- What it does: closes the wrist end of a prosthetic hand and holds down the lower edges of its back cover and rubber palm skin. It must come off for service.
- It slides on from the wrist side over a round plate: rim 48.1 mm across and 3.4 mm high, then a 45 mm neck up to 5 mm.
- The lips to be trapped lie round the neck from 3.5 mm upward. The cover's lip is 48 mm outside; the rubber's is 48.7 mm when free and has to be squeezed.
- The outside continues a 50 mm forearm ring.
- The plate has one radial M1.6 thread, 2.2 mm above its lower face, for a pan-head screw with a head 3.2 mm across and 1.3 mm high.
- Handled daily, indoors. 400 a year.

A 50 mm outside over a 48.1 mm rim leaves a wall of 0.9 mm, so this is a ring turned from 6061 tube. The bore is 48.2 mm: it slides on the rim and squeezes the rubber lip by 0.25 mm on the radius. The height of 5 mm covers the plate fully. A 0.3 mm chamfer at the upper mouth gathers the rubber as the band is pushed on.

The wall is too thin to countersink for a screw. Instead I drill one 3.3 mm hole, and the screw's head sits in it, tightened against the plate. The head acts as a key, so the band can neither turn nor slide off, and the screw puts no clamping force on the thin wall. The price is a head that stands about 0.3 mm proud of the ring.

The model, in FreeCAD:

```python
"""Wrist band."""

import FreeCAD as App
import Part
from FreeCAD import Vector

LEAD_IN = 0.3                          # chamfer at the upper mouth of the bore
WRIST_D = 50
HAND_BASE, PALM_BASE = 29, 34          # underside and top of the wrist plate
BAND_BORE = 48.2
BAND_SCREW_Z, BAND_SCREW_TURN = 31.2, 7
BAND_SCREW = (App.Placement(Vector(0, 0, 0), App.Rotation(Vector(0, 0, 1), BAND_SCREW_TURN))
              * App.Placement(Vector(0, 0.05 - BAND_BORE / 2, BAND_SCREW_Z), App.Rotation(Vector(1, 0, 0), 90)))


def rod(d, z0, z1):
    return Part.makeCylinder(d / 2, z1 - z0, Vector(0, 0, z0))


def mouth(d):
    """The lead-in of a hole in the face z = 0, open above."""
    return Part.makeCone(d / 2 - 0.1, d / 2 + LEAD_IN, LEAD_IN + 0.1, Vector(0, 0, -LEAD_IN - 0.1))


def make_wrist_band():
    band = rod(WRIST_D, HAND_BASE, PALM_BASE).cut(rod(BAND_BORE, HAND_BASE - 1, PALM_BASE + 1))
    band = band.cut(rod(3.3, -1, 3).transformed(BAND_SCREW.toMatrix()))
    band = band.cut(mouth(BAND_BORE).translated(Vector(0, 0, PALM_BASE)))
    return band.removeSplitter()


result = make_wrist_band()
Part.show(result)
```
